This hand shows the set alarm time on a small clock, and is the lowest of four.

Take the tip of its tube as datum:
- The tube is 5.0 across, with a 5.3 shoulder 1.28 below the tip.
- The dial's face lies 0.9 below the tip, with a 6.4 hole round the tube.
- The hour hand's collar turns 0.42 above the tip.
- The dial's ticks begin at radius 19.7.

It turns only when the user sets the alarm, and must follow the tube without slipping. Nobody should mistake it for a time hand. 20,000 a year.

Space is the problem: only 0.9 lies between the tube's tip and the dial. A blade of 0.38 aluminium, flush with the tip, leaves 0.52 below it.

That sheet alone is a poor grip, so the stamping die draws a collar 0.9 high down from the hub. With the sheet it makes 1.28, which is just the distance to the shoulder. The collar is 5.32 across and turns inside the dial's hole with 0.54 to spare. The bore is 4.94, a press fit of 0.06.

To set it apart from the time hands, it is a plain bar 0.7 wide, painted pale. It reaches 18, short of the ticks. The 7 mm hub covers the dial's hole.

The model, in CadQuery:

```python
"""Alarm hand."""

import cadquery as cq

ALARM_TUBE = 5
HAND_T, HAND_GRIP = 0.38, 0.06
ALARM_COLLAR = 0.9
ALARM_HUB = 7
ALARM_L = 18
ALARM_W = 0.7


def alarm_blade():
    hub = cq.Workplane("XY").circle(ALARM_HUB / 2).extrude(-HAND_T)
    pointer = (
        cq.Workplane("XY", origin=(0, ALARM_L / 2, 0))
        .slot2D(ALARM_L, ALARM_W, 90)
        .extrude(-HAND_T)
    )
    return hub.union(pointer)


blade = alarm_blade()
tube = ALARM_TUBE
collar = ALARM_COLLAR

bore = tube - HAND_GRIP
hand = (
    blade
    .union(cq.Workplane("XY").circle((bore + HAND_T) / 2).extrude(-(HAND_T + collar)))
    .cut(cq.Workplane("XY").circle(bore / 2).extrude(-(HAND_T + collar)))
)

result = hand
```
